A thumb, perhaps gloved and muddy, moves the carrying lock of our pruning shears with this part. It slides 7.4 mm forward on the flat back of a steel jaw and must set the end of that travel.

Datum: axis of the lock pin in its rear position, on the jaw's back, x forward. The pin is round, 4 mm across here and 5 mm inside the jaw. It runs in a slot 5.2 mm wide whose rounded front end reaches x = 13.9. A spring, 6.2 mm outside, presses this part on the jaw with 15 N; it stands 4.4 mm high under a 7 mm washer, whose underside is 5.6 mm above the jaw. The pin's end reaches 6.7 mm.

Casting walls leave 6 mm on each side of the slot's line and 16 mm behind the pin. In front, a 12 mm washer is centred at x = 22.7. The part must not turn on the pin. Outdoors; 200,000 a year.

The pin is round, so something else must stop the button from turning. A key under its sole, 5 mm wide and 2.5 mm deep, runs in the slot. Its nose is at x = 6.5 and meets the slot's end after exactly 7.4 mm, so it is the travel stop too.

I mould it in black PA6, which slides on steel without grease. With 15 N on both sides of the jaw and a friction of 0.2, the thumb needs about 6 N.

A 7.3 mm well takes spring and washer. Its floor is 1.2 mm thick, which leaves the spring its 4.4 mm, and the body is 6.8 mm high, so the pin's end stays just below the top.

Behind the well three ribs step up to 9.8 mm for the thumb. That tail is cored from below to avoid a thick lump. The button is about 19 mm long and 11 mm wide, which clears the walls and, pushed forward, the washer.

The part in OpenSCAD (millimetres):

```openscad
// Lock button.

$fn = 96;
eps = 0.01;

LOCK_D = 5;
LOCK_STEM_D = 4;
KEY_AT = 4;  // the button's key runs in the slot ahead of the pin
KEY_H = 2.5;
// corners: x, y, radius
BUTTON = [[6.8, 4.6, 4], [-2, 5.6, 10], [-12.5, 3.7, 3], [-12.5, -3.7, 3], [-2, -5.6, 10], [6.8, -4.6, 4]];
BUTTON_SIDE = [[8, 0], [8, 2], [4.4, 6.8], [-10.5, 6.8], [-13, 5], [-13, 0]];
BUTTON_RIBS = [[-5.4, 8], [-7.4, 9], [-9.4, 9.8]];  // x, top
BUTTON_CORING = [[-5.3, 2.6, 1], [-10.8, 2, 1], [-10.8, -2, 1], [-5.3, -2.6, 1]];
BUTTON_H = 10;
BUTTON_CROWN_R = 5.7;
BUTTON_FLOOR = 1.2;
BUTTON_WELL = 7.3;
POCKET_DRAFT = 3;

ARC_STEPS = 16;

rib_foot = 4.4 / 2;
rib_tip = rib_foot - 4 / tan(65);
key_back = LOCK_D / 2 + 0.3;

function unit(v) = v / norm(v);

// The arc that rounds corner b, between its neighbours a and c, counterclockwise.
function corner_arc(a, b, c, radius) =
    let (
        u = unit(a - b),
        v = unit(c - b),
        centre = b + radius * (u + v) / abs(cross(u, v)),
        start = atan2(-u[1], -u[0]) - 90,
        turn = acos(-(u * v))
    )
    [for (i = [0:ARC_STEPS])
        let (angle = start + turn * i / ARC_STEPS)
        centre + radius * [cos(angle), sin(angle)]];

// The face inside the corners, rounded by their radii.
module outline(corners) {
    n = len(corners);
    points = [for (c = corners) [c[0], c[1]]];
    polygon([for (i = [0:n - 1])
        each corner_arc(points[(i + n - 1) % n], points[i], points[(i + 1) % n], corners[i][2])]);
}

// A convex outline raised from z = 0, its sides leaning in by the angle.
module drafted(corners, height, angle) {
    hull() {
        linear_extrude(eps) outline(corners);
        translate([0, 0, height - eps])
            linear_extrude(eps)
                offset(delta = -height * tan(angle)) outline(corners);
    }
}

module button_coring() {
    translate([0, 0, -eps]) drafted(BUTTON_CORING, 5 + eps, POCKET_DRAFT);
}

module button() {
    rotate([90, 0, 0])
        linear_extrude(12, center = true) {
            polygon(BUTTON_SIDE);
            for (rib = BUTTON_RIBS)
                translate(rib)
                    polygon([[-rib_foot, -4], [rib_foot, -4], [rib_tip, 0], [-rib_tip, 0]]);
        }
}

module crown() {
    hull()
        for (side = [-1, 1])
            translate([0, 0, side * (BUTTON_H - BUTTON_CROWN_R)])
                rotate([0, 90, 0])
                    cylinder(h = 30, r = BUTTON_CROWN_R, center = true);
}

module well() {
    translate([0, 0, BUTTON_FLOOR])
        cylinder(h = BUTTON_H, r1 = BUTTON_WELL / 2, r2 = BUTTON_WELL / 2 + BUTTON_H * tan(1));
}

module stem_hole() {
    cylinder(h = 4 * BUTTON_H, r = LOCK_STEM_D / 2 + 0.1, center = true);
}

module key() {
    translate([0, 0, -KEY_H])
        linear_extrude(KEY_H + eps)
            intersection() {
                translate([KEY_AT, 0]) circle(d = LOCK_D);
                translate([key_back, -LOCK_D]) square(2 * LOCK_D);
            }
}

difference() {
    intersection() {
        button();
        drafted(BUTTON, BUTTON_H, 1);
        crown();
    }
    button_coring();
    well();
    stem_hole();
}
key();
```
